Between a manipulator's coarse platform and its fine stage lies a 34 mm gap. This part bridges it and keeps the two in line. Datum: centre of the platform's front face.

- Platform: 36 mm bore; four 5.5 mm holes on a 56 mm circle at 45°; a 5.02 mm dowel hole, 8 deep, 28 below centre.
- Fine stage, 34 ahead: 36 mm bore, 4 deep; four M5 threads and one dowel hole in line with the platform's.
- Load: up to 5 N m of bending from the overhung stage.
- The needle's tip is 538 mm ahead of the datum. Bending of this part may lower it by 5 µm at most.
- The stage must return to the same angle after removal.
- Clean laboratory; two pieces a year.

The 56 mm screw circle sets the diameter here; a 49 mm tube would already be stiff enough, and strength is no concern. I turn the part from 6061 bar, 76 mm across and 34 long between its faces, with a 24 mm bore, and anodise it.

Its second moment is 1.62 million mm⁴. Under 5 N m it bends by 5,000 × 34 / (69,000 × 1,620,000) = 1.5 microradians, which lowers the tip by 0.8 µm. A tube only as wide as the 36 mm bores would lower it by 20 µm.

A pilot 35.96 mm across and 3 long at each end centres both neighbours. One pressed 5 mm dowel per face fixes the angle, but the play of dowels and pilots leaves 0.12° either way over the two faces. Turn the stage the same way against its dowels each time the screws are tightened, and it goes back as it was. Four through holes let long M5 screws clamp platform, neck and stage together. The wide faces leave 7 mm of metal outside those holes.

The part in build123d (millimetres):

```python
"""Neck. The origin is the centre of the platform's front face; z points ahead to the fine stage, and y down."""

from dataclasses import dataclass
from math import cos, radians, sin
from build123d import *

Z = Vector(0, 0, 1)
UNDER = (Align.CENTER, Align.CENTER, Align.MAX)
LEAD_IN = 0.4
SLIP = 0.04  # play of a spigot or tongue, taken off the male part
PRESS, DOWEL_PLAY = 0.015, 0.02  # a dowel is pressed into a bore so much under its size; a dowel's other hole is so much over
DOWEL_L = {2.5: 6, 3: 10, 5: 14}  # ISO 2338; every dowel lies in blind holes or out of sight
METRIC = {2: (0.4, 2.4, 4.4, 3.8, 1.5), 2.5: (0.45, 2.9, 5, 4.5, 2), 3: (0.5, 3.4, 6, 5.5, 2.5), 4: (0.7, 4.5, 8, 7, 3),
          5: (0.8, 5.5, 10, 8.5, 4), 6: (1, 6.6, 11, 10, 5), 8: (1.25, 9, 15, 13, 6)}


@dataclass
class Holes:
    """Like holes: their mouths, and the way out of the metal."""
    at: list
    out: Vector
    d: float
    depth: float
    kind: str = "drill"
    through: bool = True
    pitch: float = 0
    sink_d: float = 0
    sink: float = 0
    deeper: float = 0

    @property
    def core(self):
        return round(self.d - self.pitch + 0.001, 2 if self.d <= 3 else 1)

    @property
    def drilled(self):
        return self.depth if self.through else self.depth + (self.deeper or 3 * self.pitch)

    @property
    def mouths(self):
        return [Location(Plane(p, z_dir=self.out)) for p in self.at]

    @property
    def seats(self):
        return [mouth * Pos(0, 0, -self.sink) for mouth in self.mouths]

    @property
    def threads(self):
        return [{"male": False, "d": self.d, "pitch": self.pitch, "from": p, "to": Vector(p) - self.out * self.depth} for p in self.at]


def clearance(at, out, m, depth, sink=0):
    return Holes(at, out, METRIC[m][1], depth, sink_d=METRIC[m][2] if sink else 0, sink=sink)


def bored(at, out, d, depth, through=True):
    return Holes(at, out, d, depth, "fit", through)


def dowelled(at, out, d, tight=False, through=0):
    """Reamed holes, each for half of a dowel."""
    return bored(at, out, d - PRESS if tight else d + DOWEL_PLAY, through or DOWEL_L[d] / 2 + 1, bool(through))


def ring(d, count, start=0):
    return [(d / 2 * cos(radians(start + k * 360 / count)), d / 2 * sin(radians(start + k * 360 / count))) for k in range(count)]


NECK_D, NECK_L, NECK_BORE, NECK_PILOT_D, NECK_PILOT_L, NECK_PCD = 76, 34, 24, 36, 3, 56  # bore, pilots and screws
NECK_HOLES = clearance([(x, y, NECK_L) for x, y in ring(NECK_PCD, 4, 45)], Z, 5, NECK_L)
NECK_DOWEL_HOLES = [dowelled([(0, NECK_PCD / 2, z)], out, 5, True, NECK_L / 2) for z, out in ((0, -Z), (NECK_L, Z))]


def cut_holes(*patterns):
    for holes in patterns:
        with Locations(*holes.mouths):
            Cylinder(holes.d / 2, holes.depth, align=UNDER, mode=Mode.SUBTRACT)
            if holes.kind == "tap" and not holes.through:
                Cylinder(holes.core / 2, holes.drilled, align=UNDER, mode=Mode.SUBTRACT)
            if holes.kind == "fit":
                Cone(holes.d / 2, holes.d / 2 + LEAD_IN, LEAD_IN, align=UNDER, mode=Mode.SUBTRACT)
            if holes.sink:
                Cylinder(holes.sink_d / 2, holes.sink, align=UNDER, mode=Mode.SUBTRACT)


def outline(corners, plane=Plane.XY):
    """A sketch through corners (x, y) or (x, y, radius)."""
    with BuildSketch(plane) as sketch:
        with BuildLine():
            Polyline(*[c[:2] for c in corners], close=True)
        make_face()
        for corner in corners:
            if len(corner) == 3:
                fillet(sketch.vertices().sort_by_distance((*corner[:2], 0))[0], corner[2])
    return sketch.sketch


def turned(profile, plane=Plane.XY):
    """Revolves (diameter, z) points about the plane's z."""
    revolve(outline([(d / 2, z) for d, z in profile], Plane(plane.origin, x_dir=plane.x_dir, z_dir=-plane.y_dir)), Axis(plane.origin, plane.z_dir))


def spigot(d, start, end):
    """Profile points of a pilot from its root to its chamfered end."""
    lead = LEAD_IN if end > start else -LEAD_IN
    return [(d, start), (d, end - lead), (d - 2 * LEAD_IN, end)]


NECK_OUTSIDE = [*spigot(NECK_PILOT_D - SLIP, 0, -NECK_PILOT_L)[::-1], (NECK_D - 2, 0), (NECK_D, 1), (NECK_D, NECK_L - 1), (NECK_D - 2, NECK_L), *spigot(NECK_PILOT_D - SLIP, NECK_L, NECK_L + NECK_PILOT_L)]

with BuildPart() as neck:
    turned([(NECK_BORE, -NECK_PILOT_L), *NECK_OUTSIDE, (NECK_BORE, NECK_L + NECK_PILOT_L)])
    cut_holes(NECK_HOLES, *NECK_DOWEL_HOLES)

result = neck.part
```
